A pneumatic gate over a can conveyor has a beam between two upright plates. Design the piece that joins the beam's end to an upright, so that the beam can be set higher or lower.

The beam is a folded steel channel, 160 mm wide and 55 mm deep, with its back on top. It is cut to suit your part and welded to it. Two 5 mm gussets will be welded under the channel's edges, reaching 115 mm further down your part.

Each upright is 165 mm wide, with 10 mm vertical slots 62 mm either side of the middle. M8 screws come through them from outside, at 90 and 150 mm below the beam's top. Inside, the gussets leave little room for a spanner.

A cylinder at mid-beam pushes with 754 N; the uprights are 1,180 mm apart. Four per machine, 80 a year.

Since nuts would be hard to reach behind the gussets, the piece carries the threads itself. It is a plate of S235, 8 mm thick, with four tapped M8 holes: one diameter of thread each.

Its width is the channel's 160 mm. Its height is 170 mm, the channel's 55 plus the gussets' 115, so every weld has backing along its whole length.

If the beam's ends are held rigidly, the cylinder causes 754 × 1,180 / 8 = 111 N m at each. The two rows of screws, 60 mm apart, take that as 1.9 kN a row, or under 1 kN a screw.

The outline is laser-cut, and the holes are drilled and tapped. The plate is then welded to the beam and painted with it.

CAD program (build123d, mm):

```python
"""Gate end."""

from build123d import *

GATE_CHANNEL = (160, 55, 5)
GATE_END_T = 8
GATE_END_H = 170
GATE_SCREWS = [(x, z) for x in (-62, 62) for z in (-90, -150)]
Z = Vector(0, 0, 1)
CUT = Mode.SUBTRACT


def span(x0, x1, y0, y1):
    return [(x0, y0), (x1, y0), (x1, y1), (x0, y1)]


def sized(points, d):
    return [(x, y, d) for x, y in points]


def plate(outline, t, holes=(), slots=(), corner=0):
    """A cut plate on z = 0. Holes are (x, y, d); slots (x, y, length, width, angle)."""
    with BuildPart() as piece:
        with BuildSketch() as sketch:
            Polygon(*outline, align=None)
            if corner:
                fillet(sketch.vertices(), corner)
            for x, y, d in holes:
                with Locations((x, y)):
                    Circle(d / 2, mode=CUT)
            for x, y, length, width, angle in slots:
                with Locations((x, y)):
                    SlotOverall(length, width, rotation=angle, mode=CUT)
        extrude(amount=t, dir=Z)
    return piece.part


w = GATE_CHANNEL[0] / 2

result = plate(span(-w, w, -GATE_END_H, 0), GATE_END_T, sized(GATE_SCREWS, 8))
```
